On top of a laser cabinet, five lines leave upward through four M16 glands. The hood behind them must come off for service while the lines stay in place, so the glands need a fixed support of their own.

It stands on the cabinet's deck and is welded there. It continues the hood's outline: 550 wide, 179 high, open below. Along the cabinet it may take up to 60. An upright plate of 1.52 sheet closes its front end, flush with the front edge, and is welded to it and to the deck.

The glands stand in a row at x = 76, 104, 132 and 160 from the middle. Their hexagons are 19 across, and the nuts below are 20. The lines at 104 and 160 are glass fibres. They come with plugs on both ends and their gland already fitted, none of which passes a 16 mm hole. A line may be tugged by hand. Make 150 a year.

A strip of 1.52 DC01, 50 long and folded twice into an upturned U, follows the hood's outline. Both legs are welded to the deck, so it stands when the hood is gone.

The gland row lies 13 from the rear edge. Two glands get plain 16.4 holes. For the fibres the holes are open to the rear edge: with the hood off, each fibre is slid in sideways with its plugs and gland on, and its nut is tightened. The gland's hexagon still bears on 1.3 of sheet at each side of the slot, and the nut on 1.8.

Putting the row near the rear keeps the slots short, and leaves 28.8 of unbroken sheet in front of the holes to take a tug. The plain holes keep 4.8 of metal behind them.

The tug goes into the front plate, 35.5 from the row. An upward pull of 100 N, spread over some 90 of width, bends the sheet with 100 x 35.5 / (90 x 1.52² / 6) = 102 N/mm², and DC01 yields at 140 or more. Without the plate the strip would span 550 alone, and a hand would bend it for good.

The model, in CadQuery:

```python
"""Gland bridge. The fibres' holes are open to the rear edge: each fibre is laid in with its plugs and its gland on."""

import cadquery as cq

WIDE = 550
DECK_H = 651
CABINET_H = 830
SKIN_T = 1.52
BEND_R = 1.6
HOOD_FRONT = -344
BRIDGE_L = 50
GLANDS_AT = [(x, HOOD_FRONT + BRIDGE_L - 13) for x in (76, 104, 132, 160)]
FIBRES_AT = GLANDS_AT[1::2]  # each fibre runs straight along the deck and rises into its gland in one bend

HOOD_TALL = CABINET_H - DECK_H


def arch(wide, tall, r):
    """A block as long as the bridge, with its two upper edges rounded."""
    return (
        cq.Workplane("XY", origin=(0, HOOD_FRONT, 0))
        .box(wide, BRIDGE_L, tall, centered=(True, False, False))
        .edges("|Y and >Z")
        .fillet(r)
    )


bridge = arch(WIDE, HOOD_TALL, BEND_R + SKIN_T).cut(
    arch(WIDE - 2 * SKIN_T, HOOD_TALL - SKIN_T, BEND_R)
)

top = cq.Workplane("XY", origin=(0, 0, HOOD_TALL))
holes = top.pushPoints(GLANDS_AT[::2]).circle(16.4 / 2).extrude(-SKIN_T)
slots = (
    top.pushPoints([(x, y + 20) for x, y in FIBRES_AT])
    .slot2D(56.4, 16.4, 90)
    .extrude(-SKIN_T)
)

result = bridge.cut(holes).cut(slots)
```
